- The hub ties a floating brake disc to a motor shaft, so that the disc turns with the shaft but slides along it.
- Datum: the shaft shoulder that the hub's front end rests on.
- Shaft: seat 11.97 mm, key 4 x 4 x 10 mm with round ends, standing 1.5 mm above the seat. A circlip groove starts 12 mm behind the datum.
- Disc: involute spline of 22 teeth, module 1, 30 degrees, 21.2 mm inside and 23.5 mm at its roots, lying 6.9 to 13.1 mm behind the datum. It is slid on from behind.
- Torque: 2.0 N m when the brake slips, either way. Lost motion about half a degree.
- Runs dry at up to 8,000 rpm; 10,000 hubs a year.

Twenty-two outside teeth and a keyway in one short piece suit powder pressing: the die forms both, and no teeth are cut. The material is sintered steel.

The hub fills the 12 mm between shoulder and circlip. Its teeth run from 20.5 to 23 mm, clear of the disc's spline at both root and tip. They are thinned by 0.1 mm at the 22 mm pitch circle, which gives 0.1 / 11 rad, or half a degree, of play. That lets the disc slide freely.

Over the last 0.8 mm at the rear the teeth are turned to a cone, so the disc finds its way on.

The bore is sized to 12 mm and bonded to the shaft. The key can carry the torque alone: 2,000 / 6 = 333 N on about 9 mm² is 37 MPa. At the corners of the 1.8 mm keyway 2.2 mm of wall remains.

CAD program (FreeCAD, mm):

```python
"""Brake hub."""

import math
import FreeCAD as App
import Part
from FreeCAD import Vector

LEAD_IN = 0.5
SPLINE_TEETH, SPLINE_MODULE, SPLINE_ANGLE, SPLINE_PLAY, SPLINE_LEAD_IN = 22, 1, 30, 0.1, 1  # involute, flat root; half a degree of backlash
HUB_SPLINE = (20.5, 23)
HUB_BORE = 12
HUB_L = 12
KEY_W = 4
KEY_IN_HUB = 1.8


def polar(radius, degrees):
    return Vector(radius * math.cos(math.radians(degrees)), radius * math.sin(math.radians(degrees)), 0)


def bore_lead_in(bore):
    return Part.makeCone(bore / 2 + LEAD_IN, bore / 2, LEAD_IN)


def spline_outline(minor, major, play=0):
    """The involute spline, with a tooth on +y."""
    pitch = SPLINE_MODULE * SPLINE_TEETH / 2
    pressure = lambda r: math.acos(pitch * math.cos(math.radians(SPLINE_ANGLE)) / r)
    involute = lambda r: math.tan(pressure(r)) - pressure(r)
    half = lambda r: math.degrees((math.pi * SPLINE_MODULE / 2 - play) / 2 / pitch + involute(pitch) - involute(r))
    radii = (minor / 2, (minor + major) / 4, major / 2)
    edges = []
    for k in range(SPLINE_TEETH):
        tooth, following = (90 + 360 * n / SPLINE_TEETH for n in (k, k + 1))
        rising = [polar(r, tooth - half(r)) for r in radii]
        falling = [polar(r, tooth + half(r)) for r in reversed(radii)]
        crest = [rising[-1], polar(major / 2, tooth), falling[0]]
        root = [falling[-1], polar(minor / 2, (tooth + following) / 2), polar(minor / 2, following - half(minor / 2))]
        edges += [Part.Arc(*points).toShape() for points in (rising, crest, falling, root)]
    return Part.Face(Part.Wire(edges))


def hub_blank():
    hub = spline_outline(*HUB_SPLINE, SPLINE_PLAY).extrude(Vector(0, 0, HUB_L))
    key_top = HUB_BORE / 2 + KEY_IN_HUB
    keyway = Part.makeBox(KEY_W, key_top, HUB_L, Vector(-KEY_W / 2, 0, 0))
    corners = [e for e in keyway.Edges
               if e.BoundBox.ZLength > HUB_L / 2 and e.CenterOfMass.y > key_top / 2]
    keyway = keyway.makeFillet(0.15, corners)
    hub = hub.cut(Part.makeCylinder(HUB_BORE / 2, HUB_L))
    hub = hub.cut(keyway)
    return hub.cut(bore_lead_in(HUB_BORE))


def hub_lead_in():
    """(radius, z) over the rear ends of the teeth."""
    return [(HUB_SPLINE[0] / 2 + 0.2, HUB_L), (HUB_SPLINE[1] / 2 + 0.2, HUB_L - SPLINE_LEAD_IN)]


(end_radius, end_z), (start_radius, start_z) = hub_lead_in()
base = Vector(0, 0, start_z)
ring = Part.makeCylinder(HUB_SPLINE[1], end_z - start_z, base)
ring = ring.cut(Part.makeCone(start_radius, end_radius, end_z - start_z, base))

result = hub_blank().cut(ring)
Part.show(result)
```
